- An upright between the ends of a platform's guard railing.
- Heights are above the deck. The foot plate's top is at 12. The top rail, a round tube of 25, has its centre at 1,010 and runs through over the post.
- Middle rails meet the post from both sides at 520. Their ends are already notched for a round post of 25.
- One post alone must take 300 N, pushed outward at the top rail.
- Stands in dust and damp under a roof; welded to its neighbours, then painted.
- Yearly need: 200.

The middle rails' notches fix the outside at 25, so wall and steel have to carry the push. The moment at the foot is 300 N x 998 mm, about 299 Nm.

With a 4 mm wall the tube's section modulus is 1,206 mm³ and the stress is 248 MPa. S235 would yield at that; S355 leaves a factor of 1.4. A 3 mm wall would see 293 MPa and leave only 1.2.

The post is sawn to 993 and its top is notched to the rail's 25 mm round. The ears come up to 5 mm below the rail's centre, so the tube seats itself for welding and the rail stays whole. The foot is cut square for a weld all round on its plate, where the moment is largest.

The part in build123d (millimetres):

```python
"""Railing post. Its foot stands on z = 0, the top of its plate, 12 above the deck; the top rail runs along x."""

from build123d import *

UP = (Align.CENTER, Align.CENTER, Align.MIN)
PIPE_D, PIPE_WALL, COPE_EAR = 25, 4, 5  # the wall, for a push of 300 N on any post
RAILING_H = 1010
PAD_T = 12


def boss(d, z0, z1, at=((0, 0),), plane=Plane.XY, mode=Mode.ADD):
    """Cylinders square to a plane, between two heights above it."""
    with Locations(*[plane.location * Pos(x, y, (z0 + z1) / 2) for x, y in at]):
        Cylinder(d / 2, abs(z1 - z0), mode=mode)


def ring(outside, bore, t):
    with BuildPart() as piece:
        Cylinder(outside / 2, t, align=UP)
        Cylinder(bore / 2, t, align=UP, mode=Mode.SUBTRACT)
    return piece.part


with BuildPart() as post:
    add(ring(PIPE_D, PIPE_D - 2 * PIPE_WALL, RAILING_H - PAD_T - COPE_EAR))
    boss(PIPE_D, -PIPE_D, PIPE_D, [(0, RAILING_H - PAD_T)], Plane.YZ, Mode.SUBTRACT)

result = post.part
```
